The rim joins a robot's rubber tyre to a geared hub that lies inside the wheel.

Axial positions in mm from the hub's flange face, outward positive:
- Hub: flange 130 across, from −8 to 0, with six M4 threads on a circle of 118. Outside the flange, a drum 104 across reaches to 15.5 and centres the wheel.
- Tyre: cured onto a cylinder 145 across, from −15 to 23.
- Cover disc: 136 across, 6.5 thick, its outer face flush with the tyre's edge. The hub's six screws pass through the disc and the rim.
- Load: up to 600 N on the tyre, twice that over floor joints; 31 N m of peak torque; 333 rpm at most.
- Floors are wet at times.
- Wheels are changed from outside, with the hub left in place.

600 are needed a year.

Every face here is round about one axis, so the rim is turned from 6061-T6 tube. The tyre's seat, the hub's register and the disc's seat are turned in one chucking, which keeps tyre, hub and disc concentric.

A solid web 16.5 mm thick fills the space between the flange and the disc. It carries the drum's register over nearly its whole length and puts the six screws in pure clamping. At 31 N m each screw position has to pass only 31 / 0.059 / 6 = 88 N, which friction between the faces can take.

Inboard of the web, the rim reaches back over the hub's flange as a ring 5.5 mm thick, so the tyre is supported over its full 38 mm. Its bore of 134 mm clears the flange by 2 mm. The register has a lead-in outside and a chamfer at the flange, so a wheel goes on without catching. Getting it off again takes more: on wet floors the aluminium bore can corrode fast to the steel drum, and then hands alone won't free it. So the web has two M5 threads, opposite each other on the screws' circle of 118 mm and midway between screws. With the disc off, screws in them press against the flange. They are 35 mm long, threaded up to the head and turned in evenly: past the web's 16.5 mm they push the rim up to 18.5 mm, which clears the drum's 15.5 mm.

The part in CadQuery (millimetres):

```python
"""Wheel rim. Its inboard end on z = 0, outward up; the hub's flange face lies at z = 15."""

import cadquery as cq

WHEEL_W = 38
RIM_D = 145
DISC_D = 136
WHEEL_SCREW_R = 59
DISC_T = 6.5
RIM_WEB = 16.5
DRUM_D = 104
DRUM_FLANGE_D = 130
LEAD_IN = 0.5
CLEAR = {3: 3.4, 4: 4.5, 5: 5.5, 6: 6.6, 8: 9}

r, web = RIM_D / 2, WHEEL_W - DISC_T
part = (
    cq.Workplane("XZ")
    .polyline([
        (DRUM_FLANGE_D / 2 + 2, 0),
        (r, 0),
        (r, WHEEL_W),
        (DISC_D / 2 + LEAD_IN, WHEEL_W),
        (DISC_D / 2, WHEEL_W - LEAD_IN),
        (DISC_D / 2, web),
        (DRUM_D / 2 + LEAD_IN, web),
        (DRUM_D / 2, web - LEAD_IN),
        (DRUM_D / 2, web - RIM_WEB + 1),
        (DRUM_D / 2 + 1, web - RIM_WEB),
        (DRUM_FLANGE_D / 2 + 2, web - RIM_WEB),
    ])
    .close()
    .revolve(360, (0, 0, 0), (0, 1, 0))
)

# wheel screws
part = (
    part.faces(">Z").workplane(origin=(0, 0, 0))
    .polarArray(WHEEL_SCREW_R, 30, 360, 6)
    .hole(CLEAR[4])
)

# jack screws, midway between wheel screws; they press on the hub's flange to free the rim
part = (
    part.faces(">Z").workplane(origin=(0, 0, 0))
    .polarArray(WHEEL_SCREW_R, 0, 360, 2)
    .hole(5)  # M5 thread
)

result = part
```
